On a robot that works outdoors from a truck, an upright post carries a camera head that must stand 75 mm to one side of it, and this part bridges the two; 100 are wanted a year. From the post's axis as datum, the post below is 44.5 mm across with a 22 mm bore and four M5 threads, 12 mm deep, on a 33 mm circle, and the neck above, 75 mm away, is 34.9 mm across with a 15.9 mm bore and four M4 threads, 10 mm deep, on a 25.4 mm circle, both sets at 45° to the line from post to neck. Two 3 mm cables must pass from bore to bore out of sight and out of the rain, and neck and head weigh 1.2 kg, centred about 145 mm up, with road shocks of 5 g.

A closed cable way that turns two corners inside a solid arm can't be milled in one piece. Printed in PA12 powder it costs nothing extra, and 100 a year need no tool. The loose powder leaves by the cable holes.

The arm is a rounded slab, 62 mm wide, 137 mm long and 22 mm thick, with its edges rounded by 6 mm. A channel 12 x 12 mm runs along its middle, entered by a 20 mm hole over the post and left by a 13 mm hole under the neck.

The screws go in from opposite sides: M5 from above into the post, M4 from below into the neck. Their heads are sunk 14 mm deep, which leaves 8 mm of nylon under them. Two M4 recesses break 0.9 mm into the channel, on the sheltered underside. The four M5 recesses face the sky: left open, each is a pit 9.2 mm wide and 14 mm deep that holds rain over its screw, and the water can seep past the head to the joint round the post's bore. So each is filled flush with silicone sealant once its screw is tight. The sealant is a neutral-curing one, as the acid kind attacks the screws' zinc, and it has to be dug out before a screw can be turned again. Swaying at 5 g gives about 8.5 N m, or 8,500 / 3,220 mm³ = 2.6 MPa across the post's screw recesses, low for PA12.

The model, in CadQuery:

```python
"""Post arm."""

import cadquery as cq

POST_PCD = 33
POST_ARM = 75
POST_ARM_T = 22
CLEAR = {2.5: 2.9, 3: 3.4, 4: 4.5, 5: 5.5, 6: 6.6, 8: 9, 10: 11}
HEAD = {2.5: 4.5, 3: 5.5, 4: 7, 5: 8.5, 6: 10, 8: 13, 10: 16}

NECK_PCD = 25.4
ARM_GRIP = 8

post_below = cq.Workplane("YX")
post_above = cq.Workplane("XY", origin=(0, 0, POST_ARM_T))
neck_below = cq.Workplane("YX", origin=(0, POST_ARM, 0))
neck_above = cq.Workplane("XY", origin=(0, POST_ARM, POST_ARM_T))

arm = (
    cq.Workplane("XY", origin=(0, POST_ARM / 2, 0))
    .slot2D(POST_ARM + 62, 62, 90)
    .extrude(POST_ARM_T)
    .edges("not |Z")
    .fillet(6)
)

# the cable's way
cable_way = (
    cq.Workplane("XY", origin=(0, POST_ARM / 2, POST_ARM_T / 2 - 6))
    .slot2D(POST_ARM + 12, 12, 90)
    .extrude(12)
)
arm = arm.cut(cable_way)

arm = (
    arm.copyWorkplane(post_below)
    .hole(20, POST_ARM_T - 5)
    .copyWorkplane(neck_above)
    .hole(13, POST_ARM_T - 5)
)

# The M5 recesses face the sky, and are filled with silicone sealant over their screws
arm = (
    arm.copyWorkplane(post_above)
    .polarArray(POST_PCD / 2, 45, 360, 4)
    .cboreHole(CLEAR[5], HEAD[5] + 0.7, POST_ARM_T - ARM_GRIP)
    .copyWorkplane(neck_below)
    .polarArray(NECK_PCD / 2, 45, 360, 4)
    .cboreHole(CLEAR[4], HEAD[4] + 0.7, POST_ARM_T - ARM_GRIP)
)

result = arm
```
